The electronics housing of our toy quadcopter needs its lower half. Datum: centre of the housing, z = 0 at the seam, y to the rear.

The upper half is 39.8 mm long. Its end walls, 1.2 mm thick, stop at z = 0. Its side walls run down to z = -4.3, with inner faces at x = ±14.7, and already hold the side openings. The circuit board's lower face is at z = 1.1, and sockets hang from it down to z = -2.5. The board is 0.8 mm thick, with screw bosses above it at (5, -12.5) and (-5, 13.5), their holes 5 mm deep. The screws are 1.4 x 6 mm, with heads 2.7 mm across and 1.15 mm high. Your part must also hold the board up.

At the front, 3 mm lamps sit at x = ±11.7, z = 0, and there is a 2.8 mm opening at x = 0, z = 3.5. From the seam up to this opening the upper half's front wall has a tapered slot, 6.9 mm wide at z = 0 and 5.5 mm at z = 3.65, for your part to fill. Round each lamp the upper half has half a raised ring, 5.4 mm across and 1.3 mm proud, for your part to complete. At the rear a plug 6.2 mm wide enters at x = 5, between z = 1.3 and -2.7.

A strap passes underneath, so stay above z = -6. 100,000 a year; moulds open straight.

The upper half already has side walls, so this part is a floor with two end walls, moulded in ABS at 1.2 mm. The floor's upper face is at z = -3.3, clear of the sockets, and its underside at -4.5. Its middle runs out to 29.1 mm wide between the side walls, which locate it with 0.15 mm each side.

Two wells take the screw heads. Each rises to z = 1.1 and presses the board against its boss. The web under the head is 1 mm thick, so a 6 mm screw keeps 6 - 1 - 0.8 = 4.2 mm of thread in the boss.

The lower halves of the lamp holes and the plug's notch lie on the seam. The front opening sits 3.5 mm above it, so a tapered tongue climbs to the middle of that hole and takes the parting with it. The mould then needs no slide anywhere.

The plug is 4 mm high, 0.4 mm more than its socket. A notch with 0.2 mm above and below the socket would run from z = 1.3 to -2.7, just as the plug does, and leave the plug no play. So the sill in this part lies at z = -2.9, 0.2 mm below the plug. The notch's top is in the upper half, still at z = 1.3; the designer of that half is asked to raise it by 0.2 mm, to z = 1.5, before the moulds are cut.

CAD program (CadQuery, mm):

```python
"""Box cover."""

import cadquery as cq

PITCH = 8
PLAY = 0.2                      # off the housing's length and width, and above and below the rear plug
WALL = 1                        # least wall
DRAFT = 0.5
ROOF_STUDS = 5
CROSS_STUDS = 4
LEAD_IN = 0.3
BOX_W, BOX_L = CROSS_STUDS * PITCH - PLAY, ROOF_STUDS * PITCH - PLAY
BOX_BOTTOM = -4.5
BOX_WALL = 1.2
SEAM_PLAY = 0.15
COVER_W, COVER_EDGE = 28, 0.6
COVER_LIP_L = 35
TONGUE_ROOT, TONGUE_TIP, PORT_Z, PORT_D = 6.6, 5.2, 3.5, 2.8
LAMP_X, LAMP_RING_D, LAMP_RING_H, LAMP_HOLE_D = 11.7, 5.4, 1.3, 3.3
BATTERY_NOTCH_W = 6.6
SCREWS = ((5, -12.5), (-5, 13.5))
SCREW_CLEAR_D = 1.7
WELL_D = 3.1
BOARD_FACE = 1.1
BATTERY_SOCKET_X = 5
BATTERY_CONNECTOR = dict(pitch=2, pin=0.8, drill=1.1, back=1.3, front=5.6, width=6.2, height=3.6, head=10, head_h=4)          # 2 mm BT2.0
LAMPS = [(-LAMP_X, 0), (LAMP_X, 0)]
FRONT = cq.Plane.named("XZ", origin=(0, -BOX_L / 2, 0))


def lamp_rings(side):
    """The upper (1) or lower (-1) halves of the raised rings round the lamps."""
    half = cq.Workplane("XY").box(2 * BOX_W, 2 * BOX_L, PITCH).translate((0, 0, side * PITCH / 2))
    return (
        cq.Workplane(FRONT)
        .workplane(offset=-BOX_WALL / 2)
        .pushPoints(LAMPS)
        .circle(LAMP_RING_D / 2)
        .extrude(LAMP_RING_H + BOX_WALL / 2)
        .faces("<Y")
        .edges()
        .fillet(LEAD_IN)
        .intersect(half)
    )


def front_holes():
    """The two lamp holes on the seam, and the front opening above it, which the tongue meets at its middle."""
    return (
        cq.Workplane(FRONT)
        .pushPoints(LAMPS)
        .circle(LAMP_HOLE_D / 2)
        .moveTo(0, PORT_Z)
        .circle(PORT_D / 2)
        .extrude(2 * BOX_WALL, both=True)
    )


def tongue():
    outline = [(-TONGUE_ROOT / 2, 0), (TONGUE_ROOT / 2, 0), (TONGUE_TIP / 2, PORT_Z), (-TONGUE_TIP / 2, PORT_Z)]
    drafted = (
        cq.Workplane("XY")
        .center(0, (BOX_WALL - BOX_L) / 2)
        .rect(COVER_W, BOX_WALL)
        .extrude(PORT_Z, taper=DRAFT)
    )
    return cq.Workplane(FRONT).polyline(outline).close().extrude(-BOX_WALL).intersect(drafted)


def battery_notch():
    # the plug's head is higher than the socket, and level with its middle
    return (
        cq.Workplane("XY")
        .box(BATTERY_NOTCH_W, 3 * BOX_WALL, BATTERY_CONNECTOR["head_h"] + 2 * PLAY)
        .translate((BATTERY_SOCKET_X, BOX_L / 2, BOARD_FACE - BATTERY_CONNECTOR["height"] / 2))
    )


COVER_FLOOR = BOX_BOTTOM + BOX_WALL
SCREW_SEAT = BOARD_FACE - WALL

cover = (
    cq.Workplane("XY")
    .rect(COVER_W, BOX_L)
    .extrude(BOX_BOTTOM, taper=DRAFT)
    .faces("<Z")
    .edges("<Y or >Y")
    .fillet(COVER_EDGE)
)
cover = cover.cut(
    cq.Workplane("XY").rect(2 * COVER_W, BOX_L - 2 * BOX_WALL).extrude(COVER_FLOOR, taper=DRAFT)
)
# the floor runs out between the shell's skirts, which locate it
cover = cover.union(
    cq.Workplane("XY", origin=(0, 0, BOX_BOTTOM))
    .box(BOX_W - 2 * BOX_WALL - 2 * SEAM_PLAY, COVER_LIP_L, BOX_WALL, centered=(True, True, False))
)
cover = cover.union(tongue()).union(lamp_rings(-1))
cover = cover.cut(front_holes()).cut(battery_notch())

# wells for the screw heads press the board against the bosses
cover = cover.union(
    cq.Workplane("XY", origin=(0, 0, BOARD_FACE))
    .pushPoints(SCREWS)
    .circle(WELL_D / 2 + WALL if WALL == BOX_WALL else WELL_D / 2 + BOX_WALL)
    .extrude(COVER_FLOOR - BOARD_FACE, taper=-DRAFT)
)
cover = cover.cut(
    cq.Workplane("XY", origin=(0, 0, SCREW_SEAT))
    .pushPoints(SCREWS)
    .circle(WELL_D / 2)
    .extrude(BOX_BOTTOM - SCREW_SEAT, taper=-DRAFT)
)
cover = cover.cut(
    cq.Workplane("XY", origin=(0, 0, SCREW_SEAT))
    .pushPoints(SCREWS)
    .circle(SCREW_CLEAR_D / 2)
    .extrude(BOX_WALL)
)

result = cover
```
